- Cups stand on this part under the outlet of a drink dispenser, and spills run through it into a tray.
- Datum: base plate's top, z = 0; x from the centre, y from the cabinet's front.
- Tray seat at z 53.4: open at both ends and about 265 mm wide, the tray's full width, from y −43 to −4, then tapering from 217 mm to 203 mm at y 46, with 21 mm rear corners.
- Two ribs in the tray, at x ±30.5 from y −22 to 24, also reach z 53.4.
- The tray's front leans back 13° from its foot at y −71, z −7. The part should cover this front between x ±113. There the front is sunk 1.4 mm over a width of about 227 mm, so that the part lies flush.
- Load: 50 N on a cup foot 60 mm across, anywhere.
- Lifted out daily by hand; juice, detergent, scratches.
- 4,000 a year.

This is the surface that guests see wet and staff scrub, so it is stainless 304 sheet, polished. At 1.2 mm it can be laser cut flat, and the front is then rolled down as an apron with a 10.8 mm inner radius. It lies loose in its seat, with 0.3 mm of play at its edges and 0.16 mm behind the apron.

Eight rows of slots, 3.6 mm wide at a pitch of 9.2 mm, leave strips 5.6 mm wide. The rows are split into three banks, so that two solid webs lie on the tray's ribs. Without them a strip would span more than 200 mm.

The longest strip now spans 85 mm. A 60 mm cup foot rests on about six strips, so each carries 8.3 N. Taken as simply supported, that gives 8.3 × 85 / 4 / (5.6 × 1.2² / 6) = 131 MPa, below the yield of about 205.

Polishing also takes off the laser's burrs, on which fingers and cloths would catch. The apron's two lower corners are rounded to 3 mm, since square ones in 1.2 mm sheet could cut a hand that lifts or scrubs the grid. The laser cuts them with the outline, and each bares only 2 mm² of the tray's front.

The part in FreeCAD (millimetres):

```python
"""Drip grid."""

from math import cos, radians, sin, tan
import FreeCAD as App
import Part
from FreeCAD import Vector

HALF = 133
POST_X = 112
RECESS = 50
RECESS_R = 25
SPLAY = 8
TRAY_TOP = 56
TRAY_FOOT = -7
TRAY_FRONT = -71
TRAY_LEAN = 13
TRAY_R = 12
GRID_T, GRID_Z, APRON_X, WING_Y, TRAY_RIM = 1.2, 53.4, 113, -43, 4
GAP = 0.3
APRON_R = 3  # lower corners, which hands meet
SLOT_W, SLOT_Y, SLOT_PITCH, SLOT_MID, SLOT_SIDE = 3.6, -32, 9.2, 28, 33
SLOT_ENDS = [118, 118, 118, 104, 103, 101, 96, 78]
SLIT_X, SLIT_Y, SLIT = 122.5, -20, (26, 1.5)
SIDES = (-1, 1)

# Bent sheet: the flat grid and the leaning front apron
top = GRID_Z + GRID_T
lean = radians(TRAY_LEAN)
knee = TRAY_FRONT + (top - TRAY_FOOT) * tan(lean)
bend_y = knee + TRAY_R * tan((radians(90) - lean) / 2)
bend_z = top - TRAY_R
inner_r = TRAY_R - GRID_T


def bend(r):
    """Arc of the bend, from the grid down to the apron."""
    return Part.Arc(*[
        Vector(-HALF, bend_y - r * cos(a), bend_z + r * sin(a))
        for a in (radians(90), (radians(90) + lean) / 2, lean)
    ]).toShape()


outer, inner = bend(TRAY_R), bend(inner_r)
front = Part.makePolygon([
    outer.Vertexes[-1].Point,
    Vector(-HALF, TRAY_FRONT, TRAY_FOOT),
    Vector(-HALF, TRAY_FRONT + GRID_T * cos(lean), TRAY_FOOT - GRID_T * sin(lean)),
    inner.Vertexes[-1].Point,
])
rear = Part.makePolygon([
    inner.Vertexes[0].Point,
    Vector(-HALF, RECESS, GRID_Z),
    Vector(-HALF, RECESS, top),
    outer.Vertexes[0].Point,
])
profile = Part.Wire([outer] + front.Edges + [inner] + rear.Edges)
sheet = Part.Face(profile).extrude(Vector(2 * HALF, 0, 0))

# The tapering rear part, GAP inside its seat; its front end overlaps the wings
inset = TRAY_RIM + GAP
splay = radians(SPLAY)
half = [(POST_X - inset / cos(splay) - y * tan(splay), y) for y in (WING_Y / 2, RECESS - inset)]
points = [Vector(x, y, 0) for x, y in half + [(-x, y) for x, y in half[::-1]]]
recess = Part.Face(Part.makePolygon(points + points[:1])).extrude(Vector(0, 0, TRAY_TOP))
corners = [e for e in recess.Edges if e.BoundBox.ZLength > 1 and e.CenterOfMass.y > 0]
recess = recess.makeFillet(RECESS_R - inset, corners)

# wings over the tray's ends
wing_x = HALF - 0.5 - GAP
wings = Part.makeBox(
    2 * wing_x, -TRAY_RIM - WING_Y - 2 * GAP, TRAY_TOP, Vector(-wing_x, WING_Y + GAP, 0)
)
wings = wings.makeFillet(2 - GAP, [e for e in wings.Edges if e.BoundBox.ZLength > 1])

apron = Part.makeBox(
    2 * APRON_X, WING_Y + 5 + 100, TRAY_TOP - TRAY_FOOT + 1, Vector(-APRON_X, -100, TRAY_FOOT - 1)
)


def slot(length, width):
    """Round-ended cutter along X, as deep as the grid."""
    r = width / 2
    x = length / 2 - r
    a, b = Vector(-x, -r, GRID_Z), Vector(x, -r, GRID_Z)
    c, d = Vector(x, r, GRID_Z), Vector(-x, r, GRID_Z)
    outline = [
        Part.LineSegment(a, b),
        Part.Arc(b, Vector(x + r, 0, GRID_Z), c),
        Part.LineSegment(c, d),
        Part.Arc(d, Vector(-x - r, 0, GRID_Z), a),
    ]
    wire = Part.Wire([g.toShape() for g in outline])
    return Part.Face(wire).extrude(Vector(0, 0, GRID_T))


slots = []
for k, end in enumerate(SLOT_ENDS):
    for x0, x1 in ((-end, -SLOT_SIDE), (-SLOT_MID, SLOT_MID), (SLOT_SIDE, end)):
        centre = Vector((x0 + x1) / 2, SLOT_Y + k * SLOT_PITCH, 0)
        slots.append(slot(x1 - x0, SLOT_W).translated(centre))
slit = slot(*SLIT).rotated(Vector(0, 0, 0), Vector(0, 0, 1), 90)
slots += [slit.translated(Vector(s * SLIT_X, SLIT_Y, 0)) for s in SIDES]

# The short edges of the lowest face are the apron's lower corners
grid = sheet.common(wings.fuse([recess, apron])).removeSplitter()
corners = [e for e in grid.Edges if e.CenterOfMass.z < TRAY_FOOT and e.BoundBox.XLength < 1]
grid = grid.makeFillet(APRON_R, corners)

result = grid.cut(slots)
Part.show(result)
```
